- Job: holds the depth setting of a drywall screw attachment by jamming against its stop sleeve.
- Runs on the attachment's steel body, on an external M20 x 1 thread 15.8 mm long. Datum: the rear end of that thread.
- Behind the datum lie a 2 mm wide relief of 18.5 mm diameter and then a plain barrel of 19.5 mm.
- The sleeve, 22.2 mm across, is on the same thread in front. Its flat rear face is set anywhere from 4.7 to 9.7 mm ahead of the datum.
- Tightened and freed with dusty fingers, without tools, and told from the sleeve by feel.
- Must not slacken with the drill's vibration.
- The attachment works 15 mm from inside corners, so nothing may reach further than that from the axis.
- 100,000 a year.

A nut that jams against the sleeve loads the opposite flanks of the thread, and the friction holds both. I turn it from C360 brass tube, which cuts freely and doesn't rust on the steel thread. Thread and locking face are cut in the same chucking, so that the face meets the sleeve squarely.

At 24.2 mm across it stands 1 mm proud of the sleeve all round, so fingers can find it and turn it alone; its radius of 12.1 mm still clears the corner. It is 6.3 mm long. With the sleeve right back it overhangs the relief, and more than four turns of thread still hold.

The whole rim carries a diamond knurl of 1.2 mm pitch, pressed 0.35 mm deep so that the diamonds keep flat tops. Chamfers of 0.7 mm reach below the knurl and leave no ragged teeth at the ends.

CAD program (FreeCAD, mm):

```python
"""Lock ring."""

import FreeCAD as App
import Part
from FreeCAD import Vector
from math import cos, pi, radians, sin, tan

THREAD_D = 20
LOCK_RING_D = 24.2
LOCK_RING_H = 6.3
LOCK_RING_CHAMFER = 0.7
KNURL_PITCH, KNURL_ANGLE, KNURL_TOOTH = 1.2, 30, 0.45
RING_KNURL_DEPTH = 0.35


def radial(angle, length=1, z=0):
    return Vector(length * cos(radians(angle)), length * sin(radians(angle)), z)


def knurl(root_d, width):
    """What the knurling wheels leave standing: a band of four-sided teeth, which stand in staggered rows."""
    columns = 2 * round(pi * root_d / KNURL_PITCH)
    rows = round(2 * width * tan(radians(KNURL_ANGLE)) / KNURL_PITCH)

    def corner(column, row):
        return radial(column * 360 / columns, root_d / 2 + KNURL_TOOTH * ((column + row) % 2), row * width / rows)

    flanks = [[corner(column, row), corner(column + side, row), corner(column, row + way)]
              for column in range(columns) for row in range(rows + 1) if (column + row) % 2
              for side in (-1, 1) for way in (-1, 1) if 0 <= row + way <= rows]
    ends = [[corner(column, row) for column in range(columns)] for row in (0, rows)]
    faces = [Part.Face(Part.makePolygon(corners + corners[:1])) for corners in flanks + ends]
    return Part.makeSolid(Part.makeShell(faces))


ring = Part.makeCylinder(LOCK_RING_D / 2, LOCK_RING_H)
rims = [edge for edge in ring.Edges if isinstance(edge.Curve, Part.Circle)]
ring = ring.makeChamfer(LOCK_RING_CHAMFER, rims)
ring = ring.cut(Part.makeCylinder(THREAD_D / 2, LOCK_RING_H + 2, Vector(0, 0, -1)))
ring = ring.common(knurl(LOCK_RING_D - 2 * RING_KNURL_DEPTH, LOCK_RING_H))

result = ring
Part.show(result)
```
